- Joins one end of all twelve coil groups of a three-phase stator into the common star point.
- Tails: 1.6 mm across, parallel to the axis, on a 170 mm circle every 30°, the first at 35°. Neighbours belong to different phases.
- Current per tail: 25 A rated, 41 A at peak.
- Metal housing outside: 178 mm bore. Keep at least 1.5 mm away.
- Insulating liner inside: 156.4 mm outside diameter. Sensor legs beside it reach out to a radius of 80 mm.
- Insulating spacers lie against both faces, and everything is cast in epoxy afterwards.
- 150 needed yearly.

All the tails lie on one circle, so a plain flat ring does the job. It is laser cut from 1.5 mm copper, with twelve 1.8 mm holes that leave solder room round the tails.

The band is 4.4 mm wide, centred on the 170 mm circle. Its outer edge of 174.4 mm stays 1.8 mm from the housing, and its inner edge at a radius of 82.8 mm clears the sensor legs by 2.8 mm.

The weakest section is beside a hole: (4.4 - 1.8) x 1.5 = 3.9 mm². Even a tail's whole 25 A would make only 6.4 A/mm² there, over a very short length that the epoxy cools. The three phases sum to zero over each set of neighbours, so current doesn't build up round the ring.

The part in CadQuery (millimetres):

```python
"""Star ring."""

from math import cos, radians, sin
import cadquery as cq

SLOTS = 36
SLOT_ANGLE = 360 / SLOTS
TAIL_PCD = 170
GROUP_ANGLES = [(3 * k + 2.5) * SLOT_ANGLE for k in range(SLOTS // 3)]  # U, V, W in turn
BUS_T = 1.5
TAB_W = 4.4
TAB_HOLE_D = 1.8


def polar(r, angle):
    return (r * cos(radians(angle)), r * sin(radians(angle)))


result = (
    cq.Workplane("XY")
    .circle((TAIL_PCD + TAB_W) / 2)
    .circle((TAIL_PCD - TAB_W) / 2)
    .pushPoints([polar(TAIL_PCD / 2, angle + SLOT_ANGLE) for angle in GROUP_ANGLES])
    .circle(TAB_HOLE_D / 2)
    .extrude(BUS_T)
)
```
